The pylon joins a drone's wing spar to a nacelle's tilt bearing and houses the tilt servo.

Datum: tilt axis x, outboard from the body's middle; z along the section's chord; y toward the body.
- Outer section: 32 mm thick along y, z -34 to 46.5 at x 139, running along (1, -0.53, 0.24) from x 85.
- Spar: 16 mm tube, ending at (118, 11.8, -20.6), direction (0.87, -0.43, 0.25), with a 3 mm cross hole along (0.5, 0.75, -0.43), 10 mm from its end.
- Bearing barrel: 19.95 mm across, from x 134 outward, with an M3 thread on its -y side at x 140.
- Nacelle's seam: flat at x 147 to 17 mm radius, then receding 0.44 mm per mm. Its 4 mm stop pin, 14 mm off the axis, reaches in 3.1 mm and swings 115° across z, from 30° on its y side.
- Servo: 30 x 10 x 29 mm, output at (112, 10, 21), fitted from +y; two lugs, 1.5 mm thick, for M2.5 screws at (106.5, 12.7, 30.9) and (97, 17.7, -8.7), along (0.47, 0.88, 0); link force up to 174 N.
- Tilt arm, which the link turns: 14 mm hub on the tilt axis, 5 mm thick, centred at x 131. It is laid in the pylon before the nacelle's shaft goes through it.
- Rotor thrust: 22 N at x 168.
- 100 a year.

Three things must stay in line under load: spar, servo and bearing. A thin skin alone would let the link's 174 N bend it, so I tie them together inside. Sintered PA12 allows this closed shape with its ribs in one piece, under a 1.4 mm skin.

The spar is bonded into a socket with about 2 mm of wall round its last 22 mm, held by two ribs and a web. The servo's case lies on two ledges with 0.2 mm of play. Ribs run from that pocket to the spar's socket and the end wall, and a 2 mm brace runs from it toward the barrel's boss.

Sintering is not precise enough for the barrel, so its 20 mm seat is milled afterwards, and the hole for the spar's 3 mm pin is drilled from that seat.

A curved slot, 4.8 mm wide, stops the nacelle 1.6° past each end of its travel. A flush cover closes the servo's opening.

CAD program (CadQuery, mm):

```python
"""Left pylon: built as the right one on the brief's axes, then mirrored, so that outboard is -x in the result."""

import math
import cadquery as cq

BED = 0.05
CLEAR = {2: 2.4, 2.2: 2.6, 2.5: 2.9, 3: 3.4}  # clearance holes
INSERT = {2: (3, 3), 2.5: (3.5, 4), 3: (4, 4)}  # heat-set inserts: their maker's hole (d + 1), which the knurl melts into; length
PILOT = 1.75
TILT_Y = -122
TILT_Z = 286
TILT = 30
TILT_RANGE = [-30, 85]
PYLON_X, SPAN = 139, (1, -0.53, 0.235)  # where the pylon's middle crosses the axis, and its run: 30 degrees of dihedral
AEROFOIL = [(0, 46.5), (10.6, 42), (15, 32), (16, 15), (15.5, 0), (13.6, -13), (10.8, -24), (6.6, -31.6), (0, -34)]  # half thickness, chord
PYLON_WALL, ROOT_X, ROOT_SKEW = 1.4, 85, 0.25
CONE_X = 147
CONE_R = 17
CONE_SLOPE = 0.44
SPAR_D = 16
SPAR_KNEE = (79, -79, 274)
SPAR_OUT = 45
SPAR_OUT_ANGLE = 30
SPAR_PIN_AT = 35
SPAR_PIN_D = 3
SPAR_PIN_L = 20
BARREL_X = 134
BARREL_SEAT = 20
LOCK_X = 140
LOCK_SEAT = 14.8
ARM_HUB = 14
ARM_T = 5
ARM_BOSS = 0.5
ARM_REST = (110, 192)
SERVO_AT, SERVO_L, SERVO_T, SERVO_H, SERVO_END = (-23.2, -4, 26.5), 30, 10, 29, 7.5  # span, thickness, chord; case
SERVO_LUGS = [(10.8, -4.5), (-25.8, -23)]
LUG_T = 1.5
POCKET_SPAN, POCKET_FRONT, POCKET_REAR, POCKET_LEDGE, POCKET_PLAY = (-49, -28), 2.2, 4, 3.5, 0.2  # the servo's pocket
POCKET_TIES = (10, 2)  # widths of the ribs from its two ends to the spar's socket
WEB_CHORD, WEB_END = (-15, -13.5), 3  # the web beyond that socket leaves a corner open for the powder
BRACE_AT, BRACE_ANGLE, BRACE_L, BRACE_T = (-18, -5.5, 35), -55, 32, 2  # takes the link's force from the pocket to the barrel
COVER_CHORD, COVER_END = (-12.5, 42), [(140, -40), (140, 16), (126, 50)]  # its outer edge: x, height
COVER_SCREWS = [(-36, 12.3, -6.5), (-7.5, 13.1, 30)]
STOP_R = 14
STOP_D = 4
STOP_REACH = 3.1
STOP_PLAY = 0.8


def polar(r, degrees):
    return r * math.cos(math.radians(degrees)), r * math.sin(math.radians(degrees))


def within(frame, origin, z_dir=(0, 0, 1), x_dir=None):
    """A plane given in the coordinates of another."""
    way = lambda v: frame.xDir * v[0] + frame.yDir * v[1] + frame.zDir * v[2]
    x_dir = x_dir or cq.Plane((0, 0, 0), None, z_dir).xDir.toTuple()
    return cq.Plane(frame.origin + way(origin), way(x_dir), way(z_dir))


WING = cq.Plane((0, TILT_Y, TILT_Z), (1, 0, 0), (0, *polar(1, 90 + TILT)))
ALONG_X = cq.Plane.named("YZ")  # the tilt axis in the wing's frame
PYLON = cq.Plane((PYLON_X, 0, 0), SPAN, cq.Vector(SPAN).cross(cq.Vector(-SPAN[1], 1, 0)))  # in the wing's frame: span, thickness, chord
SERVO = within(PYLON, SERVO_AT, (1, 0, 0), (0, 0, 1))
BRACE = within(PYLON, BRACE_AT, (0, 1, 0), (polar(1, BRACE_ANGLE)[0], 0, polar(1, BRACE_ANGLE)[1]))
ARM_X = BARREL_X - ARM_BOSS - ARM_T / 2
OUTER_LEG = cq.Plane(SPAR_KNEE, None, (*polar(1, -SPAR_OUT_ANGLE), 0))
SPAR_PIN = cq.Plane(OUTER_LEG.origin + OUTER_LEG.zDir * SPAR_PIN_AT, (0, 0, 1), (*polar(1, 90 - SPAR_OUT_ANGLE), 0))


def from_wing(plane):
    """A plane of the product, in the wing's frame."""
    return cq.Plane(WING.toLocalCoords(plane.origin), None, WING.toLocalCoords(WING.origin + plane.zDir))


LOCK_SCREW = cq.Plane((LOCK_X, -LOCK_SEAT, 0), None, (0, -1, 0))
SERVO_SCREWS = [within(SERVO, (x, -LUG_T / 2, z), (0, -1, 0)) for x, z in SERVO_LUGS]
HATCH_SCREWS = [within(PYLON, at, (0, 1, 0)) for at in COVER_SCREWS]


def boss(planes, d, z0, z1):
    """A cylinder from z0 to z1 along each plane's normal."""
    pegs = cq.Workplane()
    for p in planes:
        peg = cq.Workplane(p).transformed((0, 0, 37), (0, 0, z0)).circle(d / 2).extrude(z1 - z0)
        pegs = pegs.union(peg)
    return pegs


def cone(plane, r0, r1, z0, z1):
    """A cone from z0 to z1 along the plane's normal."""
    base = cq.Workplane(plane).transformed((0, 0, 37), (0, 0, z0)).plane
    return cq.Workplane(obj=cq.Solid.makeCone(r0, r1, z1 - z0).moved(cq.Location(base)))


def block(plane, xs, ys, zs):
    return (
        cq.Workplane(plane)
        .transformed(offset=(xs[0], ys[0], zs[0]))
        .box(xs[1] - xs[0], ys[1] - ys[0], zs[1] - zs[0], centered=False)
    )


def arc_block(r, z0, z1, a0, a1, plane):
    """The part of a cylinder between two angles."""
    return (
        cq.Workplane(plane)
        .workplane(offset=z0)
        .moveTo(0, 0)
        .lineTo(*polar(r, a0))
        .threePointArc(polar(r, (a0 + a1) / 2), polar(r, a1))
        .close()
        .extrude(z1 - z0)
    )


def aerofoil(wall=0.0):
    """Points round the pylon's section, from its trailing edge, so far under the skin."""
    ring = AEROFOIL[::-1] + [(-u, v) for u, v in AEROFOIL[1:-1]]
    normals = [cq.Vector(b[1] - a[1], a[0] - b[0], 0).normalized() for a, _, b in neighbours(ring)]
    return [(u - 1.13 * wall * n.x, v - wall * n.y) for (u, v), n in zip(ring, normals)]


def section(p):
    """The +y and the -y curve through an aerofoil's points; all are spaced alike, so that they loft without twist."""
    steps = [math.dist(a, b) for a, b in zip(AEROFOIL[::-1], AEROFOIL[-2::-1])]
    marks, n = [sum(steps[:k]) for k in range(len(steps) + 1)], len(steps)
    trail, lead = (p[1] - p[-1]) * (0.53 / steps[0]), (p[n + 1] - p[n - 1]) * (0.54 / steps[-1])
    return cq.Wire.assembleEdges([
        cq.Edge.makeSpline(p[:n + 1], tangents=[trail, lead], parameters=marks, scale=False),
        cq.Edge.makeSpline(p[n:] + p[:1], tangents=[lead, trail], parameters=[marks[-1] - m for m in marks[::-1]], scale=False),
    ])


def on_span(x, u, v):
    return cq.Vector(PYLON_X, u, v) + cq.Vector(SPAN) * (x - PYLON_X)


def pylon_bar(wall):
    sections = [section([on_span(x, u, v) for u, v in aerofoil(wall)]) for x in (70, 155)]
    return cq.Workplane(obj=cq.Solid.makeLoft(sections, True))


def inboard(shift):
    """All that lies inboard of the tilt seam, shifted along the axis."""
    x = CONE_X + shift
    return (
        cq.Workplane("XY")
        .polyline([(60, 0), (60, 90), (x - CONE_SLOPE * (90 - CONE_R), 90), (x, CONE_R), (x, 0)])
        .close()
        .revolve(360, (0, 0, 0), (1, 0, 0))
    )


def root_point(u, v):
    return on_span(ROOT_X + ROOT_SKEW * u, u, v)


ROOT = cq.Plane(root_point(0, 0), None, (root_point(1, 0) - root_point(0, 0)).cross(cq.Vector(0, 0, 1)))


def neighbours(ring):
    return zip(ring[-1:] + ring, ring, ring[1:] + ring[:1])


def hatch(play):
    """The room of the cover over the servo, on the pylon's +y face."""
    end = (
        cq.Workplane("XZ", origin=(0, -30, 0))
        .polyline([(x + play, z) for x, z in ((60, -40), *COVER_END, (60, COVER_END[-1][1]))])
        .close()
        .extrude(-90)
    )
    return block(PYLON, (-80, 20), (2, 20), (COVER_CHORD[0] - play, COVER_CHORD[1] + play)).intersect(end)


def servo_pocket():
    """Two walls as high as the servo's lugs, each with a ledge under the case, and the ribs that tie them to spar and barrel."""
    (inner, outer), walls = POCKET_SPAN, (-20, SERVO_AT[1] - LUG_T / 2)
    front, rear = SERVO_AT[2] + SERVO_END + POCKET_PLAY, SERVO_AT[2] + SERVO_END - SERVO_L - POCKET_PLAY
    return (
        block(PYLON, POCKET_SPAN, walls, (rear - POCKET_REAR, rear + POCKET_LEDGE))
        .union(block(PYLON, (inner, inner + POCKET_TIES[0]), walls, (WEB_CHORD[1], rear)))
        .union(block(PYLON, (outer - POCKET_TIES[1], outer), walls, (WEB_CHORD[1], rear)))
        .union(block(PYLON, POCKET_SPAN, walls, (front - POCKET_LEDGE, front)))
        .union(block(PYLON, (inner, 20), walls, (front, front + POCKET_FRONT)))  # runs on to the pylon's end wall
        .union(block(BRACE, (0, BRACE_L), (-BRACE_T / 2, BRACE_T / 2), (-20, 0)))
        .union(boss(SERVO_SCREWS, 6.5, -16, -LUG_T))
        .cut(block(PYLON, (SERVO_AT[0] - SERVO_H, SERVO_AT[0]), (SERVO_AT[1] - SERVO_T / 2, 0), (rear, front)))
    )


def stop_slot():
    """The stop pin's slot."""
    a0, a1 = 90 + TILT_RANGE[0], 90 + TILT_RANGE[1]
    r0, r1 = STOP_R - (STOP_D + STOP_PLAY) / 2, STOP_R + (STOP_D + STOP_PLAY) / 2
    return (
        cq.Workplane("YZ", origin=(CONE_X + 1, 0, 0))
        .moveTo(*polar(r1, a0))
        .threePointArc(polar(r1, (a0 + a1) / 2), polar(r1, a1))
        .tangentArcPoint(polar(r0, a1), relative=False)
        .threePointArc(polar(r0, (a0 + a1) / 2), polar(r0, a0))
        .tangentArcPoint(polar(r1, a0), relative=False)
        .close()
        .extrude(-STOP_REACH - 1.5)
    )


def make_right_pylon():
    spar, pin = from_wing(OUTER_LEG), from_wing(SPAR_PIN)
    # the room inside, less what stands in it
    room = (
        pylon_bar(PYLON_WALL)
        .intersect(inboard(-1.6))
        .cut(boss([ALONG_X], BARREL_SEAT + 4.6, BARREL_X + 0.5, CONE_X))
        .cut(arc_block(BARREL_SEAT / 2 + 3, ARM_X - ARM_T / 2, BARREL_X + 1, *ARM_REST, ALONG_X))  # the arm waits here for the shaft
        .cut(boss([ALONG_X], 2 * (STOP_R + STOP_D), CONE_X - STOP_REACH - 2.1, CONE_X))
        .cut(boss([LOCK_SCREW], 8, -6, 6))
        .cut(boss([spar], SPAR_D + 4.6, SPAR_OUT - 22, SPAR_OUT + 2))  # socket of the spar, on two ribs and a web
        .cut(block(PYLON, (-49, -47), (-20, 20), (-25, -4)))
        .cut(block(PYLON, (-30, -28), (-20, 20), (-25, -4)))
        .cut(block(PYLON, (-49, -28), (-20, 20), (-21, -11)))
        .cut(block(PYLON, (POCKET_SPAN[1], WEB_END), (-20, 20), WEB_CHORD))
        .cut(servo_pocket())
        .cut(boss(HATCH_SCREWS[:1], 5.2, -10, 2))
        .cut(boss(HATCH_SCREWS[1:], 5.2, -30, 2))
    )
    return (
        pylon_bar(0)
        .intersect(inboard(0))
        .cut(room)
        .cut(hatch(0.25).cut(pylon_bar(PYLON_WALL + BED)))
        .intersect(block(ROOT, (-200, 200), (-200, 200), (0, 200)))
        .cut(boss([ALONG_X], BARREL_SEAT, BARREL_X, CONE_X + 1))  # milled to size
        .cut(boss([ALONG_X], ARM_HUB + 1, ARM_X - ARM_T / 2, BARREL_X))
        .cut(cone(ALONG_X, BARREL_SEAT / 2, BARREL_SEAT / 2 + 1, CONE_X - 0.5, CONE_X + 0.5))
        .cut(stop_slot())
        .cut(boss([LOCK_SCREW], CLEAR[3], -7, 0))
        .cut(boss([LOCK_SCREW], 6.2, 0, 8))
        .cut(boss([spar], SPAR_D + 0.25, 0, SPAR_OUT + 0.5))
        .cut(cone(spar, SPAR_D / 2 + 1.2, SPAR_D / 2, 1, 12))  # flared for the bend
        .cut(boss([pin], SPAR_PIN_D, -SPAR_PIN_L / 2 - 1, SPAR_PIN_L))  # drilled to size, from the barrel's seat
        .cut(boss(SERVO_SCREWS, INSERT[2.5][0], -6.6, 0))
        .cut(boss(HATCH_SCREWS, PILOT, -7.5, 0))
        .cut(boss([cq.Plane(on_span(ROOT_X + 5, -2, AEROFOIL[0][1]))], 1.8, -3, 2))  # vent
    )


piece = make_right_pylon()

result = piece.mirror("YZ")
```
